Each finger of a demonstration hand is built and tested apart, then plugged into the palm. This part is the finger's root: it joins the palm to the first hinge. One pattern serves all four fingers, so 40 are needed a year.

Datum: the middle of the hinge pin; down is into the palm.

- Socket: 15.5 x 14.5 mm, floor 20 mm down. Below 12.75 mm its palm side steps in to 4.2 mm from the centre.
- A 2.2 mm tapping screw enters through that step, 16 mm down and 4.2 mm toward the little finger, and reaches 6.7 mm past the centre.
- Pin: 3 x 14 mm. The finger's tongue is 9.2 mm wide, with a 6 mm return spring in it whose leg reaches 9 mm down.
- The finger bends 0 to 90°. Its end face lies 4 mm from the pin, tipped 20° to the back.
- A tendon pulling 40 N rises from the floor's centre, out of a 2 mm liner that ends there and that the shank must keep in.
- A 1.2 mm sensor lead must cross the hinge on its axis, on the thumb's side. Beside it, toward the back, the root of a bend gauge is bonded in: 0.9 x 0.3 mm, from 7 to 11 mm down.
- Push: 4 N sideways, 94 mm out.

The shank is a block of 15 x 14 mm, 0.25 mm clear of the socket all round but for ribs on its flanks. Its lower part is set back to 4.2 mm, so the screw draws it against the socket's step and takes out the play between palm and back. Sideways the 0.25 mm would stay on each side. There only friction at the screw would hold the shank against 4 N x 110 mm = 440 N mm, and a 2.2 mm screw in nylon can't be trusted with that, so the ribs do it. The screw has about 11 mm of thread in the nylon.

Above it is a fork with a slot of 9.7 mm. Its top is cut to two faces, one for the straight finger and one for 90°, with a rounded ridge that clears the finger as it turns. They are the stops, so nothing is added for them.

The tendon comes up a 1.6 mm hole into a channel 6 mm wide, where the spring's leg also lies. In a bent joint it runs in a 2 mm notch over a lip rounded to 0.8 mm. The face for 90° would cut a round of 1.5 mm short, and near full bend the tendon would turn about 20° over a sharp edge and fray. The smaller round is whole: it ends about 0.2 mm before that face. Its top lies 4.7 mm below the middle of the pin, so at full bend the tendon runs on level into the finger and doesn't press on the corner beyond.

The lead lies in a groove 1 mm deep in one flank, which leaves 1.65 mm of cheek there. It stands 0.2 mm out of the groove, only 0.05 mm from the socket's wall, and would be nipped as soon as the shank rocked. So each flank has two ribs 1 mm wide and 0.5 mm high, 3 mm either side of its middle and from 7 to 19 mm down. Printed sizes stray by about 0.2 mm, so the gap on a side may be anything from 0.05 to 0.45 mm. The ribs are filed alike until the shank just pushes in, and keep it central. They bear the 440 N mm at opposite ends, about 8 mm apart: 55 N on some 12 mm² of nylon, under 5 N/mm², which it stands easily. Where less than 0.25 mm of rib is left, the wall would still pinch the lead, and is scraped back along it by up to 0.2 mm. PA12 powder printing makes these crossing channels in one piece; the pin's hole is then reamed to 2.95 mm for a tight fit.

The model, in CadQuery:

```python
"""Knuckle. The fork at a finger's root; its shank plugs into the palm frame."""

import math
import cadquery as cq

FAR = 60                            # length of cuts that run right out of a piece
SCREW_LENGTH, SCREW_PILOT = 13, 1.7     # TAPPING 2.2x13
FULL_RANGE = 90
ROOT_SLOPE = -20
FACE_OFFSET = 4                     # pin to the end faces, which are the stops
PIN_TIGHT = 2.95
FORK_W = 9.7
FORK_R = 5.8
CHANNEL_W, CHANNEL_PALM = 6, 5
TENDON_Y = 4
NOTCH_W, LIP_DOWN, LIP_R = 2, 4.7, 0.8              # in a bent joint the tendon runs through a notch in the fork, over a lip whose round ends before the stop face
WIRE_D = 0.6
COIL_R = 2.7
LEG = 9
LEAD_FLOOR = 6.5
LEAD_GROOVE_W = 2
LEAD_BEND_R = 6
KNUCKLE_W = 15
KNUCKLE_D = 14
KNUCKLE_DEPTH = 20
FOLD_ROOM = 17.5                                    # the tendon's notch is cut so far toward the palm, right out of the piece
KNUCKLE_STEP, KNUCKLE_SCREW = (4.2, -12.5), (4.2, 6.3, -16)   # the shank is set back so far that the screw's head lies under the palm
RIB_W, RIB_H, RIB_Y, RIB_Z = 1, 0.5, 3, (-19, -7)   # two on each flank, filed until the shank just pushes into its socket
WIDE = 16
LINER_D = 2


def sin(degrees):
    return math.sin(math.radians(degrees))


def cos(degrees):
    return math.cos(math.radians(degrees))


def tan(degrees):
    return math.tan(math.radians(degrees))


def rod(a, b, d, before=0, beyond=0):
    """A cylinder from a to b, lengthened at either end."""
    a, way = cq.Vector(*a), cq.Vector(*b) - cq.Vector(*a)
    return cq.Solid.makeCylinder(d / 2, way.Length + before + beyond, a - way.normalized() * before, way)


def face_point(lean, along):
    """(y, z) on an end face that leans toward the palm, measured from the foot of the pin."""
    return FACE_OFFSET * sin(lean) + along * cos(lean), FACE_OFFSET * cos(lean) - along * sin(lean)


def beyond_gable(first, span, half_width, reach=25):
    """What lies beyond a fork's two stop faces. Their ridge is rounded, to clear the next segment as it turns."""
    ridge = face_point(first, FACE_OFFSET * tan(span / 2))
    back, palm = face_point(first, -reach), face_point(first + span, reach)
    return (
        cq.Workplane("YZ")
        .polyline([back, ridge, palm, (FAR, palm[1]), (FAR, FAR), (back[0], FAR)])
        .close()
        .extrude(half_width, both=True)
        .edges(cq.selectors.NearestToPointSelector((0, *ridge)))
        .fillet(FACE_OFFSET + 0.4 / (1 / cos(span / 2) - 1))
    )


def fork_room():
    """Slot for the next tongue, pin hole, the channel for spring leg and tendon, and the tendon's notch."""
    slot = cq.Workplane("YZ").circle(FORK_R).extrude(FORK_W / 2, both=True)
    pin = cq.Workplane("YZ").circle(PIN_TIGHT / 2).extrude(KNUCKLE_W, both=True)
    channel_back = -COIL_R - WIRE_D / 2
    channel = cq.Workplane("XY", origin=(0, channel_back, -LEG - 2)).box(
        CHANNEL_W, CHANNEL_PALM - channel_back, FORK_R + LEG + 2, centered=(True, False, False)
    )
    notch = (
        cq.Workplane("YZ")
        .polyline([(0, -LEG), (CHANNEL_PALM, -LEG), (CHANNEL_PALM, -LIP_DOWN), (FOLD_ROOM, -LIP_DOWN), (FOLD_ROOM, FORK_R), (0, FORK_R)])
        .close()
        .extrude(NOTCH_W / 2, both=True)
        .edges(cq.selectors.NearestToPointSelector((0, CHANNEL_PALM, -LIP_DOWN)))
        .fillet(LIP_R)
    )
    return slot.union(channel).union(pin).union(notch)


def lead_room(flank, low, high, d):
    """The groove for the sensor lead in a flank, from low to a round room at high."""
    side = cq.Workplane("YZ", origin=(flank * LEAD_FLOOR, 0, 0))
    room = side.center(0, high).circle(d / 2).extrude(flank * WIDE / 2)
    groove = side.center(0, (low + high) / 2).rect(LEAD_GROOVE_W, high - low).extrude(flank * WIDE / 2)
    return room.union(groove)


def knuckle_shank():
    """The shank seats on its end, and the screw draws it against the step."""
    step = cq.Workplane("XY", origin=(0, KNUCKLE_STEP[0], -FAR)).box(
        FAR, FAR, FAR + KNUCKLE_STEP[1], centered=(True, False, False)
    )
    return (
        cq.Workplane("XY", origin=(0, 0, -KNUCKLE_DEPTH))
        .rect(KNUCKLE_W, KNUCKLE_D)
        .extrude(KNUCKLE_DEPTH + 3 * FACE_OFFSET)
        .edges("|Z")
        .fillet(2)
        .cut(step)
    )


ribs = (
    cq.Workplane("XY", origin=(0, 0, RIB_Z[0]))
    .pushPoints([(0, -RIB_Y), (0, RIB_Y)])
    .rect(KNUCKLE_W + 2 * RIB_H, RIB_W)
    .extrude(RIB_Z[1] - RIB_Z[0])
)
x, y, z = KNUCKLE_SCREW

result = (
    knuckle_shank()
    .faces("<Z")
    .edges()
    .chamfer(0.6)
    .union(ribs)
    .cut(beyond_gable(ROOT_SLOPE, FULL_RANGE, KNUCKLE_W))
    .cut(fork_room())
    .cut(lead_room(-1, -KNUCKLE_DEPTH, 0, 2 * LEAD_BEND_R))
    .cut(cq.Workplane(obj=rod((0, 0, -KNUCKLE_DEPTH), (0, TENDON_Y - 1, -LEG - 2), LINER_D - 0.4, 1, 1)))
    .cut(cq.Workplane(obj=rod((x, y, z), (x, y - SCREW_LENGTH - 1, z), SCREW_PILOT)))
)
```
